Front plate of a robot head, in which a hollow shaft swings the gripper's link. All positions from the shaft's axis, seen from the front.
- Housing opening round the plate: ±70 mm across, from 63 mm below to 63 mm above, corners rounded to 4 mm.
- Three pillars behind it, M4: at (±58, 45) and (0, -43).
- A flange on the shaft, 106 mm across, turns 2 mm in front of the plate.
- A seal on the shaft passes through the plate and runs on a face behind it; that face must be free out to 48 mm across.
- End stop: a 6 mm pin on the flange, 32 mm from the axis, reaches 2.5 mm into the plate's depth. It stands on top at zero and swings 20 degrees anticlockwise and 200 clockwise. It should meet rubber pads, 8 mm across and 4 mm thick, 2 degrees later.
- Drive torque 5 N m.
- Ten a year.

Flange and stop pin turn right in front of this plate, so its face has to be flat and the stop has to lie within it. I mill it from 4 mm 6061 and powder coat it. Outside it is 139.4 x 125.4 mm, about 0.3 mm clear of the housing.

The stop is a groove 8 mm wide and 3 mm deep on a radius of 32 mm. The pin has 1 mm on each side and 0.5 mm below. Each end of the groove takes a rubber pad, which stands 1 mm proud and still clears the flange by 1 mm. At 5 N m the pin pushes with 5 / 0.032 = 156 N, which the groove's end wall takes. Only 1 mm of metal is left under the groove, but it carries none of that push.

The middle hole is 48 mm, as the seal's face asks, and leaves 4 mm to the groove. The two upper screws lie outside the flange and keep their heads. The lower one lies behind it and is countersunk.

The model, in FreeCAD:

```python
"""Face plate. The shaft's axis runs along x at y = 0, z = 45. The front face lies at x = -121 and looks to -x, so y points left as seen from the front."""

import math

import FreeCAD as App
import Part
from FreeCAD import Vector

X = Vector(1, 0, 0)
BOTH = (-1, 1)
SWING_RANGE = (-20, 200)
OVERRUN = 2  # degrees from the ends of the swing to the stops
CLEAR = {2: 2.4, 3: 3.4, 4: 4.5, 5: 5.5, 6: 6.6}
SUNK_HEAD = 2.24  # ISO 10642, times the thread
STOP_PIN = 6
HEAD_FRONT = -121
HEAD_HALF = 72
HEAD_LOW = -20
HEAD_TOP = 110
HEAD_WALL = 2
HEAD_R = 6
SWING_Z = (HEAD_LOW + HEAD_TOP) / 2
FACE_T = 4
FACE_HOLE = 48
PILLARS = [(-58, 90), (58, 90), (0, 2)]
SWING_TRACK = dict(r=32, width=8, depth=3, pin=90, span=SWING_RANGE)  # behind the flange


def holes(points, way, d, depth):
    return [Part.makeCylinder(d / 2, depth, Vector(*p), way) for p in points]


def countersunk(points, way, thread, depth):
    heads = [
        Part.makeCone(SUNK_HEAD * thread / 2, thread / 2, (SUNK_HEAD - 1) * thread / 2, Vector(*p), way)
        for p in points
    ]
    return holes(points, way, CLEAR[thread], depth) + heads


def track_ends(track):
    """The angles of the two rubber pads that end a stop pin's groove."""
    reach = OVERRUN + 2 * math.degrees(math.asin((STOP_PIN + track["width"]) / (4 * track["r"])))
    return [track["pin"] + end + s * reach for end, s in zip(track["span"], BOTH)]


def track_plan(centre, track):
    """The groove's outline in y and z, with round ends."""
    start, end = [math.radians(a) for a in track_ends(track)]
    middle = (start + end) / 2
    half = track["width"] / 2
    inner, outer = track["r"] - half, track["r"] + half

    def at(r, angle, along=0):
        """A point at that radius and angle, moved along the tangent."""
        c, s = math.cos(angle), math.sin(angle)
        return centre + Vector(0, r * c - along * s, r * s + along * c)

    arcs = [
        Part.Arc(at(outer, start), at(outer, middle), at(outer, end)),
        Part.Arc(at(outer, end), at(track["r"], end, half), at(inner, end)),
        Part.Arc(at(inner, end), at(inner, middle), at(inner, start)),
        Part.Arc(at(inner, start), at(track["r"], start, -half), at(outer, start)),
    ]
    return Part.Face(Part.Wire([a.toShape() for a in arcs]))


def head_section(x, inset, thickness):
    """A plate that fills the head's section, with its corners rounded."""
    box = Part.makeBox(
        thickness,
        2 * (HEAD_HALF - inset),
        HEAD_TOP - HEAD_LOW - 2 * inset,
        Vector(x, inset - HEAD_HALF, HEAD_LOW + inset),
    )
    corners = [e for e in box.Edges if abs(e.BoundBox.XLength - thickness) < 0.01]
    return box.makeFillet(HEAD_R - inset, corners)


def swing_track():
    return track_plan(Vector(HEAD_FRONT, 0, SWING_Z), SWING_TRACK)


plate = head_section(HEAD_FRONT, HEAD_WALL + 0.3, FACE_T)
cuts = holes([(HEAD_FRONT, 0, SWING_Z)], X, FACE_HOLE, FACE_T)
cuts += holes([(HEAD_FRONT, *p) for p in PILLARS[:2]], X, CLEAR[4], FACE_T)
cuts += countersunk([(HEAD_FRONT, *PILLARS[2])], X, 4, FACE_T)
cuts.append(swing_track().extrude(X * SWING_TRACK["depth"]))
for tool in cuts:
    plate = plate.cut(tool)

result = plate.removeSplitter()
Part.show(result)
```
